A robot joint has a fast hollow shaft, and the arm's cables pass through it. This part shields them and turns slowly with the output. Heights in mm from its rear end.

- At least 10 mm clear inside, with no sharp ends.
- Shaft and its end piece round it: bore 16.4, 4,000 rpm, heights 10.7–42.7.
- Rear ball bearing: 15 x 21 x 4, from 0.1, drawn off rearward with the cover.
- Slip ring, bore 15.02, at 4.4–8.5. Encoder hub, same bore, front face at 10.3, fitted from the rear.
- Gear flange, turning with the output: bore 15, heights 43.2–69.3. M2 set screws at 67.4, 120° apart, must stop it turning and sliding.
- Front end: an O-ring 13.5 x 1 seals against a 15.2 bore, with a wall at 71.3.
- A ribbon, 2.5 x 0.2, runs from the slip ring to the front, 120° from both screws. It must not touch the shaft.
- It enters from the rear with ring and hub on it. 1,000 yearly.

The loads are small and the shape is round, so I turn the tube from 6061-T6. The outside is 14.98 mm, which slides in both the bearing and the flange. A 12 mm bore leaves about 1.5 mm of wall.

A collar, 15.6 across and 1 mm long, gives the encoder hub its stop and still clears the shaft by 0.4 mm. Everything ahead of the collar is no larger than the flange's bore, so the loaded tube passes in from the rear.

The ribbon lies in a milled groove 3 mm wide and 0.64 deep, below the tube's surface and away from the shaft. It is potted there before the tube goes in, since a loose ribbon could bow out and rub on the shaft. The groove's floor is 6.85 mm from the axis, just outside the 13.6 mm O-ring seat, so it leaves that seat unbroken. Two flats at the front take the set screws and still leave 1.2 mm of wall. The ends of the bore are chamfered for the cables.

The part in CadQuery (millimetres):

```python
"""Wire tube. Slides in from the rear with its encoder ring, slip ring and ribbon on it; two set screws hold it by its flats."""

import cadquery as cq

COLLAR_D = 80
BORE_D = 12
Z_SEAM = 64.2
EDGE = 0.3
LEAD_IN = 0.5
PLAY = 0.03
FLOAT = 0.02
TUBE_BEARING = (15, 21, 4)
Z_DRIVE = 3.5
DRIVE_T = 1
ENCODER_T = 1
LINK_H, CHIP_H, READ_GAP = 2, 0.9, 0.4
Z_DRIVE_TOP = Z_DRIVE + DRIVE_T
Z_ENCODER = Z_DRIVE_TOP + LINK_H
Z_RINGS = Z_ENCODER + ENCODER_T + CHIP_H + READ_GAP
MOTOR_RING = (30, 44, 1)
HUB_WEB_T = 0.8
DOME_D = 45.2
SET_ANGLES = (78, 198)
FLANGE_ROOMS = ((DOME_D + PLAY, 2.8), (36.4, 7.4))
Z_TUBE, TUBE_D, TUBE_COLLAR, TUBE_END, TUBE_FLAT = 0.3, TUBE_BEARING[0] - FLOAT, (15.6, 1), (13.6, 1.3), (7.2, 4)
GROOVE_AT = 318
GROOVE_W = 3
GROOVE_FLOOR = 6.85
Z_GROOVE = 7
Z_HUBS = Z_RINGS + MOTOR_RING[2]
Z_TUBE_TOP = Z_SEAM + FLANGE_ROOMS[1][1] - 0.3


def notch(angle, inner, width, z_top, depth):
    """A notch from the rim inward."""
    length = COLLAR_D / 2 - inner
    return (
        cq.Workplane("XY", origin=(0, 0, z_top))
        .center(inner + length / 2, 0)
        .rect(length, width)
        .extrude(-depth)
        .rotate((0, 0, 0), (0, 0, 1), angle)
    )


def wire_tube_section():
    z = lambda height: height - Z_TUBE
    bore, r, collar, end = BORE_D / 2, TUBE_D / 2, TUBE_COLLAR[0] / 2, TUBE_END[0] / 2
    seat, top = z(Z_HUBS + HUB_WEB_T), z(Z_TUBE_TOP)
    shoulder = top - TUBE_END[1]
    return cq.Workplane("XZ").polyline([
        (bore, EDGE), (bore + EDGE, 0),
        (r - LEAD_IN, 0), (r, LEAD_IN),
        (r, seat), (collar, seat), (collar, seat + TUBE_COLLAR[1]), (r, seat + TUBE_COLLAR[1]),
        (r, shoulder - 0.2), (r - 0.2, shoulder),
        (end, shoulder),
        (end, top - EDGE), (end - EDGE, top),
        (bore + 0.2, top), (bore, top - 0.2),
    ]).close()


top = Z_TUBE_TOP - Z_TUBE
tube = wire_tube_section().revolve(360, (0, 0, 0), (0, 1, 0))

# the way of the sensor's ribbon
groove = (
    cq.Workplane("YZ", origin=(GROOVE_FLOOR, 0, 0))
    .center(0, (Z_GROOVE + Z_TUBE_TOP) / 2 - Z_TUBE)
    .slot2D(Z_TUBE_TOP - Z_GROOVE + GROOVE_W, GROOVE_W, 90)
    .extrude(TUBE_D)
)
tube = tube.cut(groove)

for angle in SET_ANGLES:
    tube = tube.cut(notch(angle - GROOVE_AT, TUBE_FLAT[0], TUBE_D, top, TUBE_END[1] + TUBE_FLAT[1]))

result = tube
```
